To stop ice cream dripping, a dosing nozzle is shut right at its tip. Design the closing piece. Datum: the tip's end face, z upward.

- Outlet: 16 mm bore from z = 0 to 2 mm. Above it the seat widens as a cone, 30 degrees to the axis, and the passage over it is 25 mm.
- Stem: 8 mm rod on the axis, 316, reaching down to z = 18 mm. It is screwed into its drive from below, so a spanner must hold this end.
- The piece lifts 38 mm. Open, it must leave more area than the outlet.
- Shut, spring and product press it down with 114 N.
- No threads or crevices in the product; cleaned daily.
- 40 a year.

A cone on a cone closes without a soft seal that could wear or shed. The piston is 17 mm across, just over the outlet, so the seat is a ring from 16 to 17 mm. 114 N on its 26 mm² is 4.4 MPa, enough to close on metal and low for 316.

Open, the ring round the piston has 264 mm² against the outlet's 201. Above about 19 mm across, the piston itself would throttle.

Under the cone a 15.7 mm nose fills the outlet and ends flush with the tip, so almost nothing is left hanging.

It is turned from 316 bar. Above the cone it tapers to a 13 mm waist and a 10 mm neck, so product slides off. The stem sits in a socket 6 mm deep and is welded all round, which closes the gap. Two flats 11 mm apart take the spanner.

The model, in CadQuery:

```python
"""Valve piston. Its cone shuts on the seat, with spring and ice cream both pressing it there; its nose wipes the outlet and ends flush with the tip. It is welded all round to the stem, and polished. The tip's end face, the brief's z = 0, lies here at z = -174."""

from math import radians, tan
import cadquery as cq

NOZZLE_END = -174
OUTLET_D = 16
OUTLET_L = 2
SEAT_ANGLE = 30
PISTON_D, PISTON_L, PISTON_NECK, PISTON_WAIST, PISTON_FLATS, PISTON_SOCKET = 17, 24, 10, 13, (11, 11), 6  # its flats are across, long
STEM_D = 8
STEM_PLAY = 0.1


def valve_seat():
    """The seat's cone, from the outlet up."""
    foot = NOZZLE_END + OUTLET_L
    return (OUTLET_D, foot), (PISTON_D, foot + (PISTON_D - OUTLET_D) / 2 / tan(radians(SEAT_ANGLE)))


def flats(across, z0, z1):
    """Two flats for a spanner, along x."""
    return (
        cq.Workplane("XY", origin=(0, 0, z0))
        .pushPoints([(0, -across), (0, across)])
        .rect(2 * across, across)
        .extrude(z1 - z0)
    )


def piston_blank():
    (foot, head), top, nose, socket = valve_seat(), NOZZLE_END + PISTON_L, OUTLET_D - 0.3, STEM_D + STEM_PLAY
    neck = foot[1] - (OUTLET_D - nose) / 2 / tan(radians(SEAT_ANGLE))
    return (
        cq.Workplane("XZ")
        .polyline([
            (0, NOZZLE_END),
            (nose / 2 - 1, NOZZLE_END),
            (nose / 2, NOZZLE_END + 1),
            (nose / 2, neck),
            (head[0] / 2, head[1]),
            (PISTON_D / 2, head[1] + 1.5),
            (PISTON_WAIST / 2, top - PISTON_FLATS[1]),
            (PISTON_WAIST / 2, top - 3),
            (PISTON_NECK / 2, top),
            (socket / 2, top),
            (socket / 2, top - PISTON_SOCKET),
            (0, top - PISTON_SOCKET),
        ])
        .close()
        .revolve(360, (0, 0, 0), (0, 1, 0))
    )


top = NOZZLE_END + PISTON_L
result = piston_blank().cut(flats(PISTON_FLATS[0], top - PISTON_FLATS[1], top))
```
